A pallet stacker's support leg is joined to its mast by a short hollow arm. This part is the arm's wall on the fork side.

Sizes count from the upright's outer face (x = 0) and the top of the arm's floor (z = 0).

- The leg crosses under the arm from x = 196.1 to 285, with its top at z = 38.1.
- The arm's cover lies above. Its underside falls from z = 72.3 at x = 0 to z = 38.1 at x = 285.
- The outer face is flush with the upright's flange on that side, which is 14.3 mm thick. Up to 60 mm behind that face is free.
- At the rated load the leg pushes up on this wall with up to 50 kN, for 250,000 lifts.
- Indoor use, with knocks from pallets.
- 400 a year; one shape should serve left and right.

The wall has to take 50 kN from the leg into the upright. As a bracket on its own it would fail: 50 kN × 196 mm on a section 72.3 mm high and 19.05 mm thick gives about 590 MPa. So it fills the space between upright, floor, leg and cover and is welded to all of them, and the closed box carries the load as shear.

I cut it from 19.05 mm S355 plate by laser. A step fits over the leg, but the tongue above it is only 10.7 mm high at its root and can't carry the push: 50,000 / (10.7 × 19.05) = 245 MPa in shear, and S355 yields at about 200. So the push has to enter through the weld between the step's 38.1 mm high edge and the leg's side. That takes a fillet with an 8 mm throat on both faces, the inner one laid before the cover goes on: 50,000 / (2 × 8 × 38.1) = 82 MPa, where a fillet in shear bears about 90 MPa for 250,000 lifts. The thickness also covers the upright's 14.3 mm flange, so the force runs straight into it.

The plate ends at x = 245. Only 4.8 mm is left there between leg and cover, and going further would make a thin wedge that can't be welded well. It is flat and has no holes, so turned over it fits the other side.

CAD program (build123d, mm):

```python
"""Arm plate, drawn flat: x = 315 here is the upright's outer face, y = 52.7 is the top of the arm's floor, and z runs through the thickness."""

from math import atan2, cos, degrees, radians, tan
from build123d import *

T13 = 12.7
T19 = 19.05
MAST_X = 315
LEG_X = 600
LEG_W = 88.9
LEG_Z = 40
LEG_H = 50.8
LEG_IN = LEG_X - LEG_W
LEG_TOP = LEG_Z + LEG_H
FOOT_TOP = LEG_Z + T13
ARM_TOP = 125
ARM_SLOPE = degrees(atan2(ARM_TOP - LEG_TOP, LEG_X - MAST_X))


def turn_at(points, k):
    """The angle by which a polyline turns at its corner k, in radians, left positive."""
    a, b, c = (Vector(*points[(k + i) % len(points)][:2]) for i in (-1, 0, 1))
    return atan2((b - a).cross(c - b).Z, (b - a).dot(c - b))


def path(points, closed=True):
    """Lines through the points; a third number rounds that corner."""
    spots = []
    for k, p in enumerate(points):
        here = Vector(*p[:2])
        if len(p) > 2 and p[2] > 0:
            back, on = ((Vector(*points[(k + i) % len(points)][:2]) - here).normalized() for i in (-1, 1))
            half = abs(turn_at(points, k)) / 2
            spots.append((here + back * p[2] * tan(half), here + (back + on).normalized() * p[2] * (1 / cos(half) - 1), here + on * p[2] * tan(half)))
        else:
            spots.append((here,))
    edges = []
    for k, spot in enumerate(spots):
        if len(spot) == 3:
            edges.append(Edge.make_three_point_arc(*spot))
        following = spots[(k + 1) % len(spots)][0]
        if (closed or k + 1 < len(spots)) and (following - spot[-1]).length > 1e-6:
            edges.append(Edge.make_line(spot[-1], following))
    return edges


def area(points):
    face = Face(Wire(path(points)))
    return face if face.normal_at().Z > 0 else -face


def outline(points, mode=Mode.ADD):
    add(area(points), mode=mode)


tip = LEG_X - 40
with BuildPart() as part:
    with BuildSketch():
        outline([(MAST_X, FOOT_TOP), (LEG_IN, FOOT_TOP), (LEG_IN, LEG_TOP), (tip, LEG_TOP), (tip, LEG_TOP + 40 * tan(radians(ARM_SLOPE))), (MAST_X, ARM_TOP)])
    extrude(amount=T19)

result = part.part
```
